Between a hot exhaust pipe and an aluminium silencer cap, this flange makes the joint that comes apart when the silencer is repacked. The pipe is mild steel, 26 mm in diameter, and is welded into it; the cap has a recess 66 mm across and 3 mm deep, with three M6 studs on a 26 mm radius at −15°, 105° and 225°, each taking a 12 mm washer and a nut from the pipe's side. Shaking of the silencer puts about 40 N on the joint, it is out in the weather, and 1,500 are wanted yearly.

Welding to a mild steel pipe settles the material: S235, laser cut, tumbled, and coated after welding.

The disc is 65 mm across and 3 mm thick, so it drops into the recess with 0.5 mm to spare all round and ends flush with the cap. Its 26.2 mm bore slips over the pipe and centres the disc, but doesn't hold it square: with 0.2 mm of play and only 3 mm of thickness, the disc can lean about 3°. A welding jig must hold it square to the pipe.

Three 6.6 mm holes take the studs, with 3.2 mm of metal outside them. The washers reach from 20 to 32 mm radius, so they stay on the disc and leave 7 mm round the pipe for the weld bead.

With 40 N on the joint, three M6 studs have far more clamping force than they need. The thickness is there to keep the disc flat when it is welded and to fill the recess.

The model, in FreeCAD:

```python
"""Tail flange."""

import math
import FreeCAD as App
import Part
from FreeCAD import Vector

TAIL_D = 26
CAN_STUD_R = 26
CAN_STUD_ANGLES = (-15, 105, 225)
TAIL_FLANGE = (65, 3)


def polar(radius, angle):
    return radius * math.cos(math.radians(angle)), radius * math.sin(math.radians(angle))


CAN_STUDS = [polar(CAN_STUD_R, a) for a in CAN_STUD_ANGLES]

flange = Part.makeCylinder(TAIL_FLANGE[0] / 2, TAIL_FLANGE[1])
holes = [Part.makeCylinder((TAIL_D + 0.2) / 2, TAIL_FLANGE[1] + 2, Vector(0, 0, -1))]
for x, y in CAN_STUDS:
    holes.append(Part.makeCylinder(6.6 / 2, TAIL_FLANGE[1] + 2, Vector(x, y, -1)))

result = flange.cut(holes)
Part.show(result)
```
